Chips fall on a linear axis whose 322 mm profile has a 15 mm slot along its top. Design the cover for this slot. It lies in a seat 23.4 mm wide at z 39.8, 0.2 mm below the top, where magnetic tapes hold it. A carriage straddles the slot and travels 150 mm. The cover passes through it in a tunnel 24 mm wide, 3 mm high and 92 mm long, under a slide plate at z 47.5, and must be back on its seat within 75 mm of the carriage's middle. Plastic saddles, shaped to the cover's curve, lead it down from the tunnel's ends, and felt wipers 71 mm from the carriage's middle press it back. Each end is clamped against an upright face 8 mm beyond the profile, no higher than z 48.5, between M3 screws 28 mm apart. It must last 500 km of travel, about 3.3 million strokes. We build 1,000 axes a year, with one cover each.

The cover has to bend millions of times and still be drawn down by magnets. Hard-rolled 301 does both: it is a spring steel, and cold rolling makes it magnetic.

At 23 mm wide it has 0.2 mm of play a side in its seat and overlaps the slot by 4 mm a side. The rise to the slide plate is 7.6 mm. Two arcs of 40 mm radius at 23° bring it down 72.7 mm from the carriage's middle. At 0.1 mm thick, this radius bends it to about 190,000 × 0.1 / (80 × 0.91) = 260 MPa; the 0.91 is 1 − 0.3², as so wide a strip bends like a plate. Its life is still to be tested.

It is cropped flat from slit coil with rounded edges, about 356 mm long. The ends are turned up on a 1 mm radius only after threading, since an upright end of over 8 mm would not pass the 3 mm tunnel.

The model, in FreeCAD:

```python
"""Sealing strip. Flat spring strip, whose ends are turned up once it is threaded through the carriage.
Its wave is elastic and travels with the carriage.
The model's z = 0 is the seat, at z 39.8 in the brief, and its y = 0 is the carriage's middle."""

import math
import FreeCAD as App
import Part
from FreeCAD import Vector

STROKE = 150
CARRIAGE_L = 150
END_ROOM = 11  # profile left beyond the carriage, at the end of the stroke
PROFILE_L = STROKE + CARRIAGE_L + 2 * END_ROOM
MID_Y = PROFILE_L / 2
STRIP_Z = 39.8
BLOCK_Z1 = 48.5
STEP_L = 8
TUNNEL_H = 3
TUNNEL_Z = 46
STRIP_W, STRIP_T = 23, 0.1
LINER_T = 1.5
LINER_Z = TUNNEL_Z + TUNNEL_H - LINER_T
STRIP_RISE = LINER_Z - STRIP_T - STRIP_Z
STRIP_R, STRIP_ANGLE, STRIP_CREST_Y = 40, 23, 38.5  # its way through the carriage, which bends it to about 260 MPa
FOLD_R, STRIP_END_Z = 1, BLOCK_Z1 - 0.3

STRIP_MID_R, FOLD_MID_R = STRIP_R + STRIP_T / 2, FOLD_R + STRIP_T / 2
STRIP_SLOPE = (STRIP_RISE - 2 * STRIP_MID_R * (1 - math.cos(math.radians(STRIP_ANGLE)))) / math.sin(math.radians(STRIP_ANGLE))
STRIP_FOOT_Y = STRIP_CREST_Y + 2 * STRIP_MID_R * math.sin(math.radians(STRIP_ANGLE)) + STRIP_SLOPE * math.cos(math.radians(STRIP_ANGLE))
STRIP_FLAT = MID_Y + STEP_L - STRIP_T - FOLD_R - STRIP_FOOT_Y
STRIP_LEG = STRIP_END_Z - STRIP_Z - STRIP_T - FOLD_R


def point(y, z):
    """A point on the strip's side at -x."""
    return Vector(-STRIP_W / 2, y, z)


def arc(y, z, radius, start, end):
    """An arc about (y, z), with its angles in degrees from +y towards +z."""
    angles = [math.radians(a) for a in (start, (start + end) / 2, end)]
    return Part.Arc(*[point(y + radius * math.cos(a), z + radius * math.sin(a)) for a in angles])


def surface(offset):
    """The edges of half the strip's profile, offset upwards from its middle line, and their two ends."""
    first = point(0, STRIP_RISE + STRIP_T / 2 + offset)
    down = arc(STRIP_CREST_Y, STRIP_RISE + STRIP_T / 2 - STRIP_MID_R, STRIP_MID_R + offset, 90, 90 - STRIP_ANGLE)
    level = arc(STRIP_FOOT_Y, STRIP_T / 2 + STRIP_MID_R, STRIP_MID_R - offset, 270 - STRIP_ANGLE, 270)
    fold = arc(STRIP_FOOT_Y + STRIP_FLAT, STRIP_T + FOLD_R, FOLD_MID_R - offset, 270, 360)
    last = fold.EndPoint + Vector(0, 0, STRIP_LEG)
    edges = [
        Part.makeLine(first, down.StartPoint),
        down.toShape(),
        Part.makeLine(down.EndPoint, level.StartPoint),
        level.toShape(),
        Part.makeLine(level.EndPoint, fold.StartPoint),
        fold.toShape(),
        Part.makeLine(fold.EndPoint, last),
    ]
    return edges, first, last


top, top_first, top_last = surface(STRIP_T / 2)
bottom, bottom_first, bottom_last = surface(-STRIP_T / 2)
ends = [Part.makeLine(top_first, bottom_first), Part.makeLine(top_last, bottom_last)]
profile = Part.Wire(Part.sortEdges(top + bottom + ends)[0])
half = Part.Face(profile).extrude(Vector(STRIP_W, 0, 0))
strip = half.fuse(half.mirror(Vector(0, 0, 0), Vector(0, 1, 0))).removeSplitter()

result = strip
Part.show(result)
```
